- Pivot on the free side of a camera cradle; a motor turns the other side. It turns with the cradle, through 110°.
- Datum: the inner face of the cradle's cheek. Outward from it come:
  - the cheek, 2 mm thick, hole 8.2 mm;
  - a spacer, 2 mm;
  - a ball bearing, 5 mm wide, bore 8 mm;
  - a collar, 11 mm long, bore 8 mm;
  - an M6 lock nut, 8 mm high.
- The nut must clamp the whole stack, without play.
- Load: half of a 0.67 kg camera and cradle at 3 g, so 10 N.
- The camera's side stands only 2 mm inside the datum. The stub must be held still while its nut is tightened, with the camera off.
- Outdoors, dry; 100 a year.

10 N hardly loads an 8 mm pin, so the stack and the camera's nearness decide the shape.

A head on the inside takes the nut's pull. It can be only 1.5 mm thick, which leaves 0.5 mm to the camera. That is too thin for a socket, so it has two flats, 12 mm apart, for a thin spanner. At 14 mm across the round, it covers the cheek's hole well.

The shank is 8 mm through cheek, spacer and bearing, then 7.97 mm, so that the collar slides on easily. It stops at 17 mm, 3 mm inside the collar; if it reached the collar's end, the nut would tighten on the shoulder and leave the stack loose. The M6 thread runs on to 29 mm and fills the lock nut.

I turn and thread it in one set-up, so that shank and head run true. Stainless 303 cuts cleanly and needs no coating on the bearing's seat.

The part in CadQuery (millimetres):

```python
"""Idler stub. Its nut clamps cheek, spacer, the bearing's inner ring and the collar against its head"""

import cadquery as cq

LEAD_IN = 0.3
AXIS_BEARING = (8, 16, 5)  # 688
JOURNAL_D = AXIS_BEARING[0]
SHAFT_END_D = 7.97
CRADLE_W = 176
CRADLE_T = 2
YOKE_X = (-97, 90)
COLLAR_L = 11
STUB_HEAD_D = 14
STUB_HEAD_T = 1.5
STUB_FLATS = 12


def half_section(points):
    """The section of a round piece, from (radius, height) corners."""
    return cq.Workplane("XZ").polyline(points).close()


STUB_BEARING_Z = YOKE_X[1] + CRADLE_T - CRADLE_W / 2
STUB_COLLAR_Z = STUB_BEARING_Z + AXIS_BEARING[2]
STUB_JOURNAL, STUB_L = STUB_COLLAR_Z + COLLAR_L - 3, STUB_COLLAR_Z + COLLAR_L + 9
STUB_STEM = [(2.3, STUB_L), (3, STUB_L - 0.7), (3, STUB_JOURNAL), (SHAFT_END_D / 2 - LEAD_IN, STUB_JOURNAL), (SHAFT_END_D / 2, STUB_JOURNAL - LEAD_IN),
             (SHAFT_END_D / 2, STUB_COLLAR_Z), (JOURNAL_D / 2, STUB_COLLAR_Z - LEAD_IN), (JOURNAL_D / 2, 0), (STUB_HEAD_D / 2, 0)]

stub = (
    half_section([(0, -STUB_HEAD_T), (STUB_HEAD_D / 2, -STUB_HEAD_T)] + STUB_STEM[::-1] + [(0, STUB_L)])
    .revolve(360, (0, 0), (0, 1))
    .intersect(cq.Workplane("XY").box(STUB_FLATS, 2 * STUB_HEAD_D, 3 * STUB_L))
)

result = stub
```
